This lid closes the battery bay of a floating drone and holds its satellite receiver up, away from the battery's current. Heights are from the hull's land, distances from the lid's centre.

- Hull recess: octagon 140.8 mm across all flats. Opening: octagon 110 mm across the axes, 124 across the diagonals.
- Gasket: clips to a rib 2 mm wide and 2 mm deep, on an octagon of 118 and 132 mm. It pushes back with 260 N in all.
- Four M3 inserts, 65 mm out on the axes, top at height 0; turned by hand.
- Locating pocket: 3.8 mm wide, 3.9 deep, 9.5 left and 65.5 forward.
- Receiver board: 38 mm across, at height 54, fitted from below. It hangs from a cap that fits over a 35.6 mm ring at height 59.5, with a 3.8 mm key at the front.
- A vent membrane on the rear left slope, 38 to 62 mm out, needs 280 mm² of openings.
- Battery top: height -21.
- Leads to the tower: held under the lid by a 4 mm nylon P-clip, which seats at height 4.5. Its 3.5 x 9.5 mm tapping screw stands 19.1 right and 26.2 to the rear.
- IP67, sun, salt; 3,000 a year.

Four screws on the axes leave the gasket's diagonals unsupported, so stiffness there settles the shape. A skirt about 2 mm thick reaches 12 mm below the land, inside the opening with 0.4 mm of play. It carries the gasket's load to the screws, guides the lid in and stays 9 mm above the battery.

The top is a cone of 17 degrees, which sheds water. Four scoops give fingers room and leave flats 2 mm thick under the screw heads.

The tower is 44 mm across at its top with 2 mm walls, so the 38 mm board passes up inside. A notch at the front takes the cap's key and fixes the compass heading. A 3 mm peg under the rim lets the lid seat one way only.

Five slots under the membrane open 315 mm².

It is moulded in PC-ABS, parted at the underside. The inside corners at skirt and scoops are rounded at 1 mm.

The model, in build123d:

```python
"""Hatch. The hull's land, height 0 in the brief, lies at z = 146; the front is toward -y and the left toward +x."""

import math
from functools import cache
from build123d import *

ARM_ANGLES = (-135, -45, 45, 135)  # front right, front left, rear left, rear right
DRAFT = 0.7
CORNER_R = 1  # inside corners between moulded walls
PILOT_35 = 2.8
CLEAR_3 = 3.4
RIM = (73, 73, 28)
HATCH = (70, 70, 25)
OPENING, HATCH_RIB = (55, 62, 11), (59, 66, 15)
SKIRT_PLAY, Z_SKIRT = 0.4, 134  # the hatch's stiff rim, which also leads it into the opening
KEY_AT = (9.5, -65.5)
KEY_D = 3
KEY_L = 3.5
CAP_KEY = 4
Z_HATCH = 146
Z_FLAT = 148
Z_RIB = 144
HATCH_WALL, RIB_W = 2, 2
CONE_EDGE, CONE_TOP = (70, 148.6), (25, 162.5)
TOWER_R, TOWER_TOP_R, Z_TOWER, TOWER_BORE, TOWER_RIDGE = 22.8, 22, 205.5, 16.5, 17.8
TOWER_FOOT = 0.7
Z_TOWER_FOOT = 166
SCOOP_FROM, SCOOP_R, SCOOP_MOUTH = 51, 13, 16.5
THUMB_AT = 65
VENT_WINDOWS, VENT_WINDOW_W = [(42, 22), (46, 27), (50, 31), (54, 32), (58, 22)], 2.4  # slots under the vent membrane: distance from the centre and length, then their width; 315 mm2 in all
TETHER_CLIP = 4
CLIP_LEG = 8
CLIP_POST = 7
CLIP_PILOT = 7.5
TETHER_CLIPS_AT = [(-31, 33, 84, 90), (-5, 32, 150.5, 0)]  # the hatch's leads: in the hull, and under the hatch
UP = (Align.CENTER, Align.CENTER, Align.MIN)


def sin(angle):
    return math.sin(math.radians(angle))


def cos(angle):
    return math.cos(math.radians(angle))


def polar(radius, angle):
    return radius * cos(angle), radius * sin(angle)


def spot(place, *point):
    return tuple((place * Pos(*point)).position)


def clip_screw(place, bore):
    """Where a P-clip's screw enters its post."""
    return spot(place, bore / 2 + CLIP_LEG, 0, 0)


SLOPE = sin(DRAFT) / cos(DRAFT)
FLIP = Rot(180, 0, 0)
ARMS = [Rot(0, 0, a) for a in ARM_ANGLES]
BAY = ARMS[2]  # the battery lies along this diagonal
THUMBS = [polar(THUMB_AT, a) for a in range(0, 360, 90)]
TETHER_CLIPS = [BAY * Pos(x, y, z) * Rot(0, 0, turn) * side for (x, y, z, turn), side in zip(TETHER_CLIPS_AT, (Rot(), FLIP))]


def profile(*points):
    """A half section in the XZ plane, from (radius, height) points."""
    return Face(Wire.make_polygon([(r, 0, z) for r, z in points]))


def post(d, at, start, end):
    """A round boss or core pin of diameter d at height start, which widens with the draft toward end."""
    way = Plane((*at[:2], start), z_dir=(0, 0, math.copysign(1, end - start)))
    return Solid.make_cone(d / 2, d / 2 + abs(end - start) * SLOPE, abs(end - start), way)


def pin(d, at, start, end):
    return Solid.make_cylinder(d / 2, abs(end - start), Plane((*at[:2], min(start, end))))


def stack(*levels):
    """A body through (outline, height) levels, straight from each to the next."""
    return Solid.make_loft([face.outer_wire().moved(Pos(0, 0, z)) for face, z in levels], ruled=True)


def octagon(size, grow=0):
    axis, diagonal, radius = (v + grow for v in size)
    short = diagonal / cos(45) - axis
    with BuildSketch() as shape:
        Polygon(*[spot(Rot(0, 0, a), axis, y)[:2] for a in range(0, 360, 90) for y in (-short, short)], align=None)
        fillet(shape.vertices(), radius)
    return shape.face()


def stadium(size, at=(0, 0), grow=0, angle=0):
    with BuildSketch() as shape:
        with Locations(at):
            SlotOverall(size[0] + 2 * grow, size[1] + 2 * grow, rotation=angle)
    return shape.face()


def cone_z(r):
    return CONE_EDGE[1] + (CONE_EDGE[0] - r) * (CONE_TOP[1] - CONE_EDGE[1]) / (CONE_EDGE[0] - CONE_TOP[0])


def ceiling(r):
    """The height of the cone's underside."""
    return cone_z(r) - HATCH_WALL - 0.1


def cone_layer(low, high):
    """A layer that lies on the hatch's cone."""
    inner, outer = CONE_TOP[0], RIM[0] + 5
    return Solid.revolve(profile((inner, cone_z(inner) + low), (outer, cone_z(outer) + low), (outer, cone_z(outer) + high), (inner, cone_z(inner) + high)), 360, Axis.Z).moved(Rot(0, 0, 180))


def scoop(grow):
    with BuildSketch() as shape:
        with Locations((SCOOP_FROM + SCOOP_R, 0)):
            Circle(SCOOP_R + grow)
        with Locations((RIM[0] + 8, 0)):
            Circle(SCOOP_MOUTH + grow)
        with BuildLine():
            lean = math.degrees(math.asin((SCOOP_MOUTH - SCOOP_R) / (RIM[0] + 8 - SCOOP_FROM - SCOOP_R)))
            side = [(x - (r + grow) * sin(lean), (r + grow) * cos(lean)) for x, r in ((SCOOP_FROM + SCOOP_R, SCOOP_R), (RIM[0] + 8, SCOOP_MOUTH))]
            Polyline(*[(x, -y) for x, y in side], *side[::-1], close=True)
        make_face()
    return shape.face()


def scoops(grow, floor, radius=0):
    with BuildPart() as hollow:
        add(stack((scoop(grow), floor), (scoop(grow + 2), floor + 16)))
        if radius:
            fillet(hollow.edges().group_by(Axis.Z)[0], radius)
    return [hollow.part.moved(Rot(0, 0, a)) for a in range(0, 360, 90)]


@cache
def hatch_body():
    edge, foot = RIM[0] + 3, TOWER_R + TOWER_FOOT
    with BuildPart() as body:
        revolve(profile((0, Z_HATCH), (edge, Z_HATCH), (edge, cone_z(edge)), CONE_TOP, (foot + 0.1, CONE_TOP[1] + 0.8), (foot, Z_TOWER_FOOT), (TOWER_R, Z_TOWER_FOOT + TOWER_FOOT),
                        (TOWER_TOP_R, Z_TOWER - 0.8), (TOWER_TOP_R - 0.8, Z_TOWER), (TOWER_RIDGE, Z_TOWER), (TOWER_RIDGE, Z_TOWER + 2), (0, Z_TOWER + 2)), Axis.Z)
        fillet(body.edges().filter_by_position(Axis.Z, CONE_TOP[1] + 0.7, CONE_TOP[1] + 0.9), CORNER_R)
        add(stack((octagon(HATCH), Z_HATCH), (octagon(HATCH, -1), Z_TOWER + 5)), mode=Mode.INTERSECT)
        add(scoops(0, Z_FLAT, CORNER_R), mode=Mode.SUBTRACT)
        with Locations((0, -TOWER_RIDGE, Z_TOWER)):
            Box(CAP_KEY, 2 * CAP_KEY, 2, align=UP, mode=Mode.SUBTRACT)
    return body.part


def hatch_key():
    return post(KEY_D, KEY_AT, Z_HATCH - KEY_L, Z_HATCH)


def hatch_rib():
    with BuildPart() as ring:
        extrude(octagon(HATCH_RIB, RIB_W / 2).moved(Pos(0, 0, Z_RIB)), Z_HATCH - Z_RIB)
        extrude(octagon(HATCH_RIB, -RIB_W / 2).moved(Pos(0, 0, Z_RIB)), Z_HATCH - Z_RIB, mode=Mode.SUBTRACT)
    return ring.part


def hatch_skirt():
    """A deep rim inside the gasket, which carries its load from the diagonals to the thumbscrews"""
    outer, inner, top = -SKIRT_PLAY, -SKIRT_PLAY - HATCH_WALL, CONE_TOP[1]
    with BuildPart() as skirt:
        add(stack((octagon(OPENING, outer - 0.6), Z_SKIRT), (octagon(OPENING, outer - 0.1), Z_SKIRT + 1), (octagon(OPENING, outer + 0.15), top)))
        add(stack((octagon(OPENING, inner + 0.1), Z_SKIRT), (octagon(OPENING, inner - 0.15), top)), mode=Mode.SUBTRACT)
    return skirt.part


@cache
def hatch_fittings():
    """What hangs under the hatch; it ends within the wall"""
    with BuildPart() as fittings:
        add([hatch_skirt(), post(CLIP_POST, clip_screw(TETHER_CLIPS[1], TETHER_CLIP), TETHER_CLIPS[1].position.Z, CONE_TOP[1] + 5)])
        add([cone_layer(-HATCH_WALL / 2, 20), *scoops(HATCH_WALL / 2, Z_FLAT - HATCH_WALL / 2)], mode=Mode.SUBTRACT)
        add([hatch_rib(), hatch_key()])
        add(pin(PILOT_35, clip_screw(TETHER_CLIPS[1], TETHER_CLIP), TETHER_CLIPS[1].position.Z, TETHER_CLIPS[1].position.Z + CLIP_PILOT), mode=Mode.SUBTRACT)
    return fittings.part


@cache
def hatch_room():
    bore, edge = TOWER_R - HATCH_WALL, RIM[0] - 3
    with BuildPart() as room:
        revolve(profile((0, Z_HATCH), (edge, Z_HATCH), (edge, ceiling(edge)), (bore + 1.5, ceiling(bore + 1.5)), (bore, CONE_TOP[1] + 1), (TOWER_TOP_R - HATCH_WALL, Z_TOWER - HATCH_WALL),
                        (TOWER_BORE + 0.1, Z_TOWER - HATCH_WALL), (TOWER_BORE, Z_TOWER + 2), (0, Z_TOWER + 2)), Axis.Z)
        add(stack((octagon(HATCH_RIB, -RIB_W / 2), Z_HATCH), (octagon(HATCH_RIB, -RIB_W), Z_TOWER + 5)), mode=Mode.INTERSECT)
        add(scoops(HATCH_WALL, Z_HATCH), mode=Mode.SUBTRACT)
    return room.part


def hatch_holes():
    windows = [stack(*[(stadium((length, VENT_WINDOW_W), (at, 0), grow, 90), cone_z(at) + h) for grow, h in ((-0.05, -4), (0.05, 2))]).moved(BAY) for at, length in VENT_WINDOWS]
    return [pin(CLEAR_3, at, Z_HATCH, Z_FLAT) for at in THUMBS] + windows


def hatch_corners(shape):
    """The edges under the hatch where skirt, rib and scoops meet the cone, and where the skirt meets the scoops"""
    def corner(point):
        r, (aside, out) = math.hypot(point.X, point.Y), sorted((abs(point.X), abs(point.Y)))
        on_cone = r > SCOOP_FROM - 2 * HATCH_WALL and abs(point.Z - ceiling(r)) < 0.01
        on_skirt = abs(out - OPENING[0] + SKIRT_PLAY + HATCH_WALL / 2) < HATCH_WALL / 2 + 0.2
        under_flat, up_scoop = abs(point.Z - Z_HATCH) < 0.01, aside > SCOOP_R / 2 and Z_FLAT + 0.2 < point.Z < ceiling(r)
        return on_cone or (on_skirt and aside < SCOOP_R and (under_flat or up_scoop))
    return [e for e in shape.edges() if corner(e @ 0.5)]


with BuildPart() as hatch:
    add(hatch_body())
    add(hatch_room(), mode=Mode.SUBTRACT)
    add(hatch_fittings())
    fillet(hatch_corners(hatch), CORNER_R)
    add(hatch_holes(), mode=Mode.SUBTRACT)

result = hatch.part
```
